To get under opponents that ride 2 mm off the floor, a combat robot trails a hinged fork along the arena beside its weapon. The fork turns on a 9 mm sleeve, 3.2 mm long, against the outside of an upright, 8 mm above the floor, and must fall by its own weight. The weapon's teeth reach 28.5 mm ahead of the pivot; the tip should lie 15 to 25 mm beyond them. When the robot is lifted, the fork may drop 15° below its floor position and no further: a 2.5 mm pin stands 1.4 mm out of the upright, 8 mm from the pivot and 22° below the forward horizontal. Upward it swings about 80°. It bears an opponent's 13 N, scrapes along the floor and takes direct hits. Two a year of this hand.

Static load hardly matters: 13 N midway between pivot and tip gives 13 × 48 / 4 = 160 N mm, under 4 MPa in a 3 × 9.5 mm section. Even in the thin taper, with the load 1.4 mm from the tip, it stays under 15 MPa. Wear and hits decide, so the fork is laser-cut from 3 mm wear steel of 450 HB, which needs no heat treatment afterwards.

It reaches 48.5 mm from the pivot, about 20 mm past the teeth. The last 15 mm taper down to a 0.8 mm tip, low enough for a 2 mm gap. The flat sole lies 6.5 mm below the pivot, so at rest the fork leans 1.8° and only the tip touches. The 9.2 mm bore leaves it loose on the sleeve, and its 9 g are enough to bring it down.

The stop is a groove milled in the inner face, 2.8 mm wide and 1.5 mm deep, at 8 mm radius. Its closed end meets the pin at 15° of drop. The other end is open at the sole, so the fork swings up freely.

The part in build123d (millimetres):

```python
"""Right fork."""

from math import asin, atan2, degrees, hypot
from build123d import *

RIGHT, LEFT = -1, 1
MID_Z = 36
PIVOT_DROP = 28
PIVOT_Z = MID_Z - PIVOT_DROP
FORK_T, FORK_L, FORK_KNEE, FORK_SOLE, FORK_TOP, FORK_TIP, FORK_BORE = 3, 48.5, 33.5, 6.5, 3, 0.8, 9.2
FORK_DROOP = degrees(asin(PIVOT_Z / hypot(FORK_L, FORK_SOLE)) - atan2(FORK_SOLE, FORK_L))  # the tip lies on the floor by the fork's weight
FORK_DROP = 15
STOP_D = 2.5
STOP_R = 8
STOP_TURN = -22
STOP_GROOVE_W, STOP_GROOVE_D = 2.8, 1.5


def fork_outline():
    with BuildSketch() as outline:
        Circle(FORK_SOLE)
        Polygon((0, -FORK_SOLE), (FORK_L, -FORK_SOLE), (FORK_L, FORK_TIP - FORK_SOLE), (FORK_KNEE, FORK_TOP), (0, FORK_TOP), align=None)
        fillet([v for v in outline.vertices() if abs(v.Y - FORK_TOP) < 0.01 and v.X < FORK_SOLE], FORK_SOLE)
        Circle(FORK_BORE / 2, mode=Mode.SUBTRACT)
    return outline.sketch


def stop_groove():
    """In the fork's inner face, open at the sole: its upper end falls on the stop pin"""
    end = STOP_TURN + FORK_DROOP + FORK_DROP - degrees((STOP_GROOVE_W - STOP_D) / 2 / STOP_R)
    with BuildSketch() as groove:
        SlotArc(Edge.make_circle(STOP_R, start_angle=-90, end_angle=end), STOP_GROOVE_W)
    return groove.sketch


hand = RIGHT

with BuildPart() as part:
    extrude(fork_outline(), FORK_T / 2, both=True)
    extrude(Plane.XY.offset(-FORK_T / 2) * stop_groove(), STOP_GROOVE_D, dir=(0, 0, 1), mode=Mode.SUBTRACT)
    if hand == LEFT:
        mirror(about=Plane.XY, mode=Mode.REPLACE)

result = part.part
```
